Design the fixed half of a drone arm's folding joint, 8,000 a year, exposed to pesticide. Measure from the arm's axis at the hinge, x outward, z up. Frame plates lie on z = ±26 mm, with M4 screws at x = −174 and −124, y = ±22.5. The arm ends in a 44.8 mm sleeve that must seat from x = 0 to 28, and swings 90 degrees toward −y on an upright 6 mm shoulder screw, 45 mm long, at y = −35. Its knuckle is 30 mm high over the bushes. Above mid-height the knuckle has a heel of 16 mm radius, 13 mm high, its face at 220 degrees about the pin while the arm is open, which must meet a stop when the arm is folded. An M8 × 1 index plunger points at the pin from 205 degrees, at z = −7.5, seated 20 mm from it. A collar with a conical bore, 52 mm at x = 18 and narrowing 0.1 mm in radius per millimetre, pulls the joint tight. Wires pass through the middle. Lift is 137 N at x = 550, toward +z or −z, since half of the parts are fitted upside down.

The lift makes 137 × 0.55 = 75 N·m at the seat, which must not pass through the pin. So the sleeve lies in a U-shaped cradle whose legs run above and below it and reach about 5 mm past its middle. The cradle's outside follows the collar's cone, so the collar squeezes the legs onto the sleeve.

A380 die casting gives barrel, flanges and fork in one piece, and the volume pays for the die. Cores from both ends form the hollow barrel, which is also the wires' way. Only what must fit is machined: the cradle is milled to 0.04 mm radial play, the pin hole is reamed through both lugs in line, and the M4 and plunger threads are tapped.

Two 8 mm flanges, 50 mm apart, take the plates' screws from above and below. The bending stress is about 75,000 / 3,800 = 20 MPa at the open cradle and 92,000 / 4,400 = 21 MPa in the barrel at the outer flange, low enough for a casting under vibration.

CAD program (build123d, mm):

```python
"""Side root."""

import math
from functools import cache
from build123d import *

SIDE_FOLD = 90
DRAFT = 1
CAST_DRAFT = 1.5
CORE_DRAFT = 2.5
FRAME_HALF = 26
PIN_OFFSET, PIN_D, LUG_R, FORK_IN, FORK_OUT = 35, 6, 7.5, 15.2, 22.4
KNUCKLE_R = 9.5
HEEL_R = 16
HEEL_ANGLE = 220
INDEX_ANGLE = 205
INDEX_Z = -7.5
INDEX_SEAT = 20
INDEX_THREAD = 8
BARREL_R, CRADLE_R, RIDGE_R, RIDGE_PITCH, RIDGES = 24, 26, 27.3, 8.5, 5
CRADLE_TIP, CRADLE_TIP_R, CRADLE_LEG = 30, 24.8, 5
SLEEVE_R = 22.4
SEAT_PLAY = 0.04
SEAT_STOCK = 0.5
COLLAR_FROM = 18
FLANGE_HALF, FLANGE_T, FLANGE_SCREW = 27.5, 8, 22.5
SIDE_FLANGES = (-174, -124)
PITCH = {3: 0.5, 4: 0.7, 5: 0.8, 6: 1, 8: 1, 10: 1, 20: 1.5, 25: 1.5}
UP, DOWN = (0, 0, 1), (0, 0, -1)
BOTH = (1, -1)
CUT = Mode.SUBTRACT


def level(z):
    return Plane.XY.offset(z)


def across(x):
    """The plane at x, drawn in y and z; it faces +X."""
    return Plane.YZ.offset(x)


def facing(y):
    """The plane at y, drawn in x and z; it faces -Y."""
    return Plane.XZ.offset(-y)


def corners(x, y):
    return [(x, y), (-x, y), (-x, -y), (x, -y)]


def polar(radius, angle):
    return radius * math.cos(math.radians(angle)), radius * math.sin(math.radians(angle))


def slope(angle):
    return math.tan(math.radians(angle))


def mirrored(half):
    """An outline from its right half."""
    return [*half, *[(-p[0], *p[1:]) for p in reversed(half)]]


def outline(plane, points, radius=0):
    """A polygon with round corners; a point's third number is its own radius."""
    with BuildSketch(plane) as sketch:
        Polygon(*[p[:2] for p in points], align=None)
        radii = [p[2] if len(p) > 2 else radius for p in points]
        for r in sorted(set(radii) - {0}):
            spots = [p[:2] for p, own in zip(points, radii) if own == r]
            fillet([v for v in sketch.vertices() if any(math.dist((v.X, v.Y), spot) < 1e-4 for spot in spots)], r)
    return sketch.sketch


def oblong(plane, u0, u1, v0, v1, radius=0):
    return outline(plane, [(u0, v0), (u1, v0), (u1, v1), (u0, v1)], radius)


def panel(plane, width, height, radius=0, at=(0, 0)):
    return oblong(plane, at[0] - width / 2, at[0] + width / 2, at[1] - height / 2, at[1] + height / 2, radius)


def discs(plane, diameter, spots=((0, 0),)):
    with BuildSketch(plane) as sketch:
        with Locations(*spots):
            Circle(diameter / 2)
    return sketch.sketch


def drafted(sketch, amount, angle=DRAFT, mode=Mode.ADD):
    """Extrudes a sketch with draft; it narrows away from its plane."""
    solids = []
    for face in sketch.faces():
        pull = face.normal_at() * math.copysign(1, amount)
        prism = Solid.extrude(face, pull * abs(amount))
        walls = [wall for wall in prism.faces() if abs(wall.normal_at().dot(pull)) < 0.5]
        solids.append(prism.draft(walls, Plane(face.center(), z_dir=pull), angle))
    add(solids, mode=mode)


def turned(profile, plane=Plane.XY, mode=Mode.ADD):
    """Revolves a profile of (radius, height) about the plane's normal."""
    half = Plane(plane.origin, x_dir=plane.x_dir, z_dir=-plane.y_dir)
    revolve(outline(half, profile), Axis(plane.origin, plane.z_dir), mode=mode)


def drilled(at, along, d, depth, **more):
    return {"at": tuple(at), "along": tuple(along), "d": d, "depth": depth, **more}


def tapped(at, along, size, thread, depth, **more):
    return drilled(at, along, size - PITCH[size], depth, tap=size, tap_depth=thread, **more)


def hole_room(hole):
    r, depth = hole.get("ream", hole["d"]) / 2, hole["depth"]
    mouth = [(r, -0.5)]
    if "tap" in hole:
        mouth = [(r, hole["tap_depth"]), (hole["tap"] / 2, hole["tap_depth"]), (hole["tap"] / 2, -0.5)]
    if "countersink" in hole:
        mouth = [(r, hole["countersink"] / 2 - r), (hole["countersink"] / 2 + 0.5, -0.5)]
    with BuildPart() as room:
        turned([(0, -0.5), (0, depth), (r, depth - 0.6 * r), *mouth], Plane(hole["at"], z_dir=hole["along"]))
    return room.part


def about_pin(radius, angle):
    x, y = polar(radius, angle)
    return x, y - PIN_OFFSET


def on_index(radius, fold=0):
    """A place on the plunger's line, its Z away from the hinge pin; with fold, the sleeve's line that swings there."""
    return Plane((*about_pin(radius, INDEX_ANGLE + fold), INDEX_Z), x_dir=UP, z_dir=(*polar(1, INDEX_ANGLE + fold), 0))


PLUNGER_SEAT = on_index(INDEX_SEAT)
FORK_HOLES = [drilled((0, -PIN_OFFSET, FORK_OUT), DOWN, PIN_D - 0.2, 2 * FORK_OUT + 4, ream=PIN_D), tapped(PLUNGER_SEAT.origin, -PLUNGER_SEAT.z_dir, INDEX_THREAD, 13, 17, pitch=1)]
SIDE_ROOT_HOLES = FORK_HOLES + [tapped((x, y, z), (0, 0, -z / FRAME_HALF), 4, 9.5, 13) for x in SIDE_FLANGES for y, z in corners(FLANGE_SCREW, FRAME_HALF)]


def fork_gap():
    with BuildPart() as gap:
        flare = 60 * slope(0.6)
        extrude(outline(across(-26), [(-12, FORK_IN - 0.2), (-72, FORK_IN - 0.2 + flare), (-72, 0.2 - FORK_IN - flare), (-12, 0.2 - FORK_IN)]), 38)
    return gap.part


def stop_face(fold):
    return [about_pin(r, HEEL_ANGLE - fold) for r in (KNUCKLE_R - 2, HEEL_R + 0.7)]


def knuckle_room(fold):
    face = stop_face(fold)
    with BuildPart() as room:
        extrude(discs(Plane.XY, 2 * KNUCKLE_R + 0.8, [(0, -PIN_OFFSET)]), FORK_OUT, both=True)
        extrude(outline(level(-0.4), [*face, (-HEEL_R - 0.5, face[1][1]), (-HEEL_R - 1, -PIN_OFFSET)]), FORK_OUT, dir=UP)
        add(fork_gap(), mode=Mode.INTERSECT)
    return room.part


def fork_gussets(fold):
    """Within the fork: above, the stop that the heel meets; below, the plunger's boss."""
    face = stop_face(fold)
    boss = [tuple(PLUNGER_SEAT.from_local_coords((0, side, depth)))[:2] for side, depth in ((8, 0), (-6.5, 0), (-6.5, -5.4))]
    with BuildPart() as gussets:
        extrude(outline(Plane.XY, [(0, -13), (0, face[0][1] + 1), *face, (face[1][0] - 2, -13)]), FORK_OUT, dir=UP)
        extrude(outline(Plane.XY, [(boss[0][0] - 0.6, -13), *boss, (-KNUCKLE_R - 0.3, -13)]), FORK_OUT, dir=DOWN)
        extrude(outline(across(-30), [(-12, 0.4), (-60, 1.2), (-60, -1.2), (-12, -0.4)]), 40, mode=CUT)
        add(fork_gap(), mode=Mode.INTERSECT)
    return gussets.part


def fork_pockets(fold):
    """Boss and stop are cored"""
    spot, depth = ((-7, -21), 5.5) if fold == SIDE_FOLD else ((-9.5, -23), 12)
    with BuildPart() as pockets:
        drafted(oblong(level(-FORK_OUT), -19.2, -12.4, -36, -23.5, 2), FORK_OUT - 4, 2)
        drafted(oblong(level(-FORK_OUT - 1), -16, -4, -21.5, -15.5, 2.5), 6.5, CORE_DRAFT)
        drafted(discs(level(FORK_OUT), 6.5, [spot]), -depth, CORE_DRAFT)
    return pockets.part


@cache
def root_casting(flanges, fold):
    """A barrel on two square flanges, with the pin's fork and the cradle that the collar locks."""
    start, bore = flanges[0] - FLANGE_T / 2 - 1, SLEEVE_R - SEAT_STOCK
    half_y, half_z = (FLANGE_HALF, FRAME_HALF) if flanges == SIDE_FLANGES else (FRAME_HALF, FLANGE_HALF)
    with BuildPart() as root:
        for s in BOTH:
            lug = outline(level(s * (FORK_IN - 1)), [(-20, -12), (-18, -24), (-6, -PIN_OFFSET - 4), (0, -PIN_OFFSET), (0, -12)])
            for part in (lug, discs(level(s * (FORK_IN - 1)), 2 * LUG_R, [(0, -PIN_OFFSET)])):
                drafted(part, s * (FORK_OUT - FORK_IN + 1), CAST_DRAFT)
        add(fork_gap(), mode=CUT)
        add(root_barrel(start))
        add(fork_gussets(fold))
        add(knuckle_room(fold), mode=CUT)
        add(fork_pockets(fold), mode=CUT)
        edge = FLANGE_T / 2 - half_z * slope(DRAFT)
        for x in flanges:
            if half_z == FRAME_HALF:
                for s in BOTH:
                    drafted(panel(Plane.XY, FLANGE_T, 2 * half_y, at=(x, 0)), s * half_z)
            else:
                extrude(outline(facing(0), [(x + u, z) for u, z in mirrored([(edge, half_z), (FLANGE_T / 2, 0), (edge, -half_z)])]), half_y, both=True)
        for rib in ([(1.2, half_z - 0.5), (2, 0), (1.2, 0.5 - half_z)], [(half_y - 0.08, 1.5), (half_y - 0.04, 0), (half_y - 0.08, -1.5)]):
            extrude(outline(across(flanges[0]), mirrored(rib)), flanges[1] - flanges[0])
        turned([(0, start), (21.8, start), (19.6, -4), (18, -3), (18.2, SEAT_STOCK), (bore - 0.1, SEAT_STOCK), (bore + 0.25, CRADLE_TIP), (0, CRADLE_TIP)], across(0), CUT)
        loft([oblong(across(x), -CRADLE_LEG - 2, 0, -z, z) for x, z in ((SEAT_STOCK, bore - 0.2), (CRADLE_TIP, bore + 0.15))], ruled=True, mode=CUT)
    return root.part


def root_barrel(start):
    with BuildPart() as barrel:
        turned([(0, start), (BARREL_R, start), (BARREL_R, -10), (CRADLE_R, -7), (CRADLE_R, COLLAR_FROM), (CRADLE_TIP_R, CRADLE_TIP), (0, CRADLE_TIP)], across(0))
        for k in range(RIDGES):
            turned([(0, -3.5), (BARREL_R - 1, -3.5), (RIDGE_R, -1.5), (RIDGE_R, 1.5), (BARREL_R - 1, 3.5), (0, 3.5)], across(COLLAR_FROM - 5 - k * RIDGE_PITCH))
        extrude(outline(across(0), [(-40, -40), (0.7 - CRADLE_LEG, -40), (-0.8 - CRADLE_LEG, 0), (0.7 - CRADLE_LEG, 40), (-40, 40)]), CRADLE_TIP, mode=CUT)
    return barrel.part


def milled_root(flanges, fold):
    """The cradle's legs reach past the sleeve's middle, so that metal carries the lift."""
    with BuildPart() as root:
        add(root_casting(flanges, fold))
        with BuildSketch(across(0)):
            with Locations((-(CRADLE_LEG + 1) / 2, 0)):
                SlotCenterToCenter(CRADLE_LEG + 1, 2 * (SLEEVE_R + SEAT_PLAY))
        extrude(amount=CRADLE_TIP, mode=CUT)
    return root.part


blank = milled_root(SIDE_FLANGES, SIDE_FOLD)
holes = SIDE_ROOT_HOLES

with BuildPart() as piece:
    add(blank)
    add([hole_room(hole) for hole in holes], mode=CUT)

result = piece.part
```
